Two of these stand on a robot's shoulders, and a gantry lifts or tethers the robot by them. That makes 40 a year.

Heights are from the top of the chest's deck.

- Below: an M8 stud from the frame stands 9 mm out of the deck.
- Above: an M8 eye bolt to DIN 580, with a 20 mm collar and a shank 13 mm long.
- Beside it: from 8 mm outboard of the stud's axis, a turning shoulder bracket sweeps up to 6.5 mm above the deck.
- Around it: the painted cover has a hole 21.5 mm in diameter, and its outer face lies about 37 mm up at the stud's axis. The face slopes: the hole's rim rises to about 41.5 mm on its inboard side.
- Load: one post may have to carry the whole robot with its load, 65 + 6 = 71 kg or 697 N.
- It must be possible to tighten it from above, through the cover's hole.

The post only joins two M8 threads at the right height, so it is a turned piece of 7075 with a thread in each end.

The top thread is 15 deep for the eye's 13 mm shank, so the collar can seat before the shank runs out of thread. The lower one is 10 deep for 9 mm of stud.

The body is 20 mm in diameter, to match the eye's collar. At that size it would hit the shoulder bracket, so the lowest 7 mm is a neck of 15 mm, which stays 0.5 mm clear. Round the stud the neck still has 126 mm²: 697 / 126 = 5.5 MPa. Two flats at the top, 17 across and 6 high, take a slotted tube wrench. It has 2.2 mm of room a side in the cover's hole, whose high inboard rim keeps an ordinary spanner off.

The cover sets the height. The eye's 36 mm ring is wider than the hole, so on a low post it lands on the rim before the collar can seat. A post 28 mm high would end about 9 mm below the cover's face, and even one of 37 mm would end 4.5 mm below the rim's inboard side. So the post is 42 mm high, which brings the collar about 0.5 mm above the whole rim. It passes through the hole with 0.75 mm a side.

The part in FreeCAD (millimetres):

```python
"""Lifting post. A stud through the deck holds it on the frame; its neck leaves room for the turning shoulder bracket."""

import FreeCAD as App
import Part
from FreeCAD import Vector

PITCH = {2: 0.4, 2.5: 0.45, 3: 0.5, 4: 0.7, 5: 0.8, 6: 1, 8: 1.25}
UP, DOWN = Vector(0, 0, 1), Vector(0, 0, -1)
LIFT_POST, LIFT_NECK, LIFT_FLATS, POST_THREAD = (20, 42), (15, 7), (17, 6), 10  # so high that the eye's collar seats above the cover's rim
EYE_THREAD = 15  # the post's top takes a DIN 580 M8 eye bolt, with a collar of 20 and a shank 13 long
CHAMFER = 0.2


def tapped(place, direction, d, depth):
    """Blind thread, with the deeper hole that is drilled for it."""
    core = (d - PITCH[d]) / 2
    thread = Part.makeCylinder(d / 2, depth, place, direction)
    drilled = Part.makeCylinder(core, depth + 2 * PITCH[d], place, direction)
    return thread.fuse(drilled)


(d, high), (neck, low), (flats, deep) = LIFT_POST, LIFT_NECK, LIFT_FLATS
profile = Part.makePolygon([
    Vector(0, 0, 0),
    Vector(neck / 2 - CHAMFER, 0, 0),
    Vector(neck / 2, 0, CHAMFER),
    Vector(neck / 2, 0, low),
    Vector(d / 2, 0, low + (d - neck) / 2),
    Vector(d / 2, 0, high - CHAMFER),
    Vector(d / 2 - CHAMFER, 0, high),
    Vector(0, 0, high),
    Vector(0, 0, 0),
])
post = Part.Face(profile).revolve(Vector(0, 0, 0), UP, 360)

for y in (flats / 2, -flats / 2 - d):
    post = post.cut(Part.makeBox(2 * d, d, deep, Vector(-d, y, high - deep)))

post = post.cut(tapped(Vector(0, 0, high), DOWN, 8, EYE_THREAD))
post = post.cut(tapped(Vector(0, 0, 0), UP, 8, POST_THREAD))

result = post.removeSplitter()
Part.show(result)
```
